A plastic fuel tank is pulled up by straps against the underside of two frame tubes, and it must neither rattle nor chafe there. Design the piece that goes between. At each tube the gap is 17 mm once the straps are tight. The tube's underside is flat and 40 mm wide. The tank has a shallow channel along the tube with a flat floor 32 mm wide, and the piece has to sit in it. Screw heads on 16 mm washers hang from the tube into the gap: at ±50 mm from the middle on one tube, at ±100 mm on the other. One design should serve both tubes. The tank's walls move a little as it fills and empties. Two per aircraft, 40 a year.

The piece has to stay pressed while the tank breathes, so it must be thicker than its gap and soft. I take closed-cell polyethylene foam 20 mm thick, which the straps squeeze by 3 mm to 17. That is 15%, enough to keep contact without loading the tank's wall at one spot. Open cells would soak up spilt fuel and hold it on the tank, where it could burn.

In plan it is 76 x 30 mm. The width leaves 1 mm on each side in the tank's 32 mm channel, so the channel holds it in line. The length is set by the tube with the closer screws: their washers begin 42 mm from the middle, and the pad ends at 38, so it clears them by 4 mm. On the other tube there is room to spare, and the same pad fits. The foam is bought with one self-adhesive face, which sticks to the tube, so the pad can't creep along the channel or drop out before the tank is up.

The corners are rounded to 4 mm. A laser cuts the outline straight from sheet, so there is no tool to pay for at 40 pieces a year.

CAD program (CadQuery, mm):

```python
"""Tank pad."""

import cadquery as cq

FRAME_Z = 620
TUBE = 40
HALF = TUBE / 2
UNDER_Z = FRAME_Z - HALF
REAR_FEET = 50
TANK_TOP = 587
BAND_W = 30
WAIST = 4
PAD_SQUEEZE = 3
PAD_T = UNDER_Z - TANK_TOP + WAIST + PAD_SQUEEZE


def make_tank_pad():
    """Foam between cross member and tank, which the bands pull up into it."""
    return (
        cq.Workplane("XY")
        .rect(2 * REAR_FEET - 24, BAND_W)
        .extrude(PAD_T)
        .edges("|Z")
        .fillet(4)
    )


result = make_tank_pad()
```
